Inside each wrist joint of a robot, one piece must hold the motor's stator, the rotor's rear bearing and the brake in line behind the reducer. z runs back from the reducer's shoulder.

- Reducer: a pilot 50 mm across up to z 8, with four radial M3 threads at z 4, from 45°.
- Stator: 50 mm across, z 13 to 21. Windings: 45.6 mm across, z 9 to 25. Leads leave at radius 22.4, 200°.
- Bearing 6803 (26 mm outside): z 27.2 to 32.2. Its outer ring must slide, pushed by a 1 mm wave washer behind it.
- Brake: face at z 33.2, three M2.5 screws on a 34.4 mm circle from 15°.
- Circuit board posts: M2.5 on a 49.6 mm circle at 100°, 220° and 340°.

All this enters through a 56 mm bore. Motor torque is 0.25 N m. 360 a year.

The 56 mm bore sets the outside: 55.6 mm. Over the 50.04 mm stator bore that leaves a 2.8 mm wall, ample for 0.25 N m. I turn the cup from 6061-T6, which also carries the motor's heat away.

One bore serves both pilot and stator, so the stator is as true as the reducer. It stops on a ledge at z 21, and the 0.04 mm of play takes retaining compound. Behind the ledge the bore narrows to 46.8 mm, still clear of the windings.

The bearing's seat is 26.01 mm, bored in soft jaws true to the stator's. A lip in front leaves the outer ring 0.4 mm to slide.

Brake threads go right through the floor. The posts' threads are blind, 4.75 mm of full thread, because they stand over the wall. A 4 mm hole passes the leads, and four countersunk holes take the screws into the pilot.

CAD program (CadQuery, mm):

```python
"""Wrist motor cup. z = 0 is the seat of the reducer's flange, 18 mm in front of the shoulder that the brief measures from: the cup runs from z = 18 to 51.2."""

from math import cos, radians, sin
import cadquery as cq

PITCH = {2.5: 0.45, 3: 0.5, 4: 0.7, 5: 0.8, 6: 1, 8: 1.25, 12: 1.75, 16: 2}  # ISO 261, coarse
CLEAR = {2.5: 2.9, 3: 3.4, 4: 4.5, 5: 5.5, 6: 6.6, 8: 9}  # ISO 273, medium
SUNK_HEAD = 2.24  # ISO 10642, times the thread
BEARINGS = {"6803": (17, 26, 5), "6805": (25, 37, 7), "6002": (15, 32, 9)}
LEAD_IN = 0.4
BOND = 0.04  # play for retaining compound


def polar(r, angle):
    return r * cos(radians(angle)), r * sin(radians(angle))


def round_about(r, z, n, start):
    """Places on a cylinder about z, looking outward."""
    spots = [polar(r, start + 360 * k / n) for k in range(n)]
    return [cq.Plane(origin=(x, y, z), xDir=(0, 0, 1), normal=(x, y, 0)) for x, y in spots]


POST_TURN, BRAKE_TURN, LEAD_TURN = 100, 15, 200
PILOT = 8
WAVE_ROOM = 1  # the washer behind a rotor's floating bearing
CUP_LIP, ROTOR_FLOAT = 0.8, 0.4  # in front of that bearing's outer ring: a lip, and the free way to it

body, deep = 56, 26
stator, stack, coil, ledge = 50, 8, 16, 1.6
bearing = "6803"
brake = 42
small_m, post_r, lead_r = 2.5, 24.8, 22.4
RADIAL_SINK = 0.25

stack_z = deep + 1 + (coil - stack) / 2
floor_z = deep + coil + 2
bearing_z = floor_z + CUP_LIP + ROTOR_FLOAT
back_z = bearing_z + BEARINGS[bearing][2] + WAVE_ROOM


def motor_cup():
    """The bearing's seat is H6: the outer ring floats in it against a wave washer, and the reducer alone locates the rotor."""
    front = deep - PILOT
    outside_r = (body - 0.4) / 2
    bore_r = (stator + BOND) / 2
    room_r = stator / 2 - ledge
    seat_r = (BEARINGS[bearing][1] + 0.01) / 2
    lip_r = seat_r - 1.25
    floor = back_z - floor_z
    ledge_z = stack_z + stack

    cup = (
        cq.Workplane("XZ")
        .polyline([
            (bore_r + LEAD_IN, front),
            (outside_r - 0.3, front),
            (outside_r, front + 0.3),
            (outside_r, back_z - 0.5),
            (outside_r - 0.5, back_z),
            (seat_r + 0.3, back_z),
            (seat_r, back_z - 0.3),
            (seat_r, floor_z + CUP_LIP),
            (lip_r, floor_z + CUP_LIP),
            (lip_r, floor_z),
            (room_r, floor_z),
            (room_r, ledge_z),
            (bore_r, ledge_z),
            (bore_r, front + LEAD_IN),
        ])
        .close()
        .revolve(360, (0, 0, 0), (0, 1, 0))
    )

    # brake screws, through the floor
    back = cq.Workplane("XY", origin=(0, 0, back_z))
    cup = cup.copyWorkplane(back).polarArray(brake / 2 - 3.8, BRAKE_TURN, 360, 3).hole(small_m, floor)

    # blind threads for the posts, with the core drilled deeper
    pitch, thread = PITCH[small_m], 1.9 * small_m
    cup = cup.copyWorkplane(back).polarArray(post_r, POST_TURN, 360, 3).hole(small_m, thread)
    cup = cup.copyWorkplane(back).polarArray(post_r, POST_TURN, 360, 3).hole(small_m - pitch, thread + 2 * pitch)

    # way out for the motor's leads
    cup = cup.copyWorkplane(back).pushPoints([polar(lead_r, LEAD_TURN)]).hole(4, back_z - ledge_z)

    # radial countersunk screws; the cutter starts 1 mm outside the cup
    sink = SUNK_HEAD * 3 + 2 * RADIAL_SINK
    depth = outside_r - bore_r + 0.3
    for place in round_about(outside_r + 1, deep - PILOT / 2, 4, 45):
        cup = (
            cup.copyWorkplane(cq.Workplane(place))
            .pushPoints([(0, 0)])
            .cskHole(CLEAR[3], sink + 2, 90, depth + 1)
        )
    return cup


result = motor_cup()
```
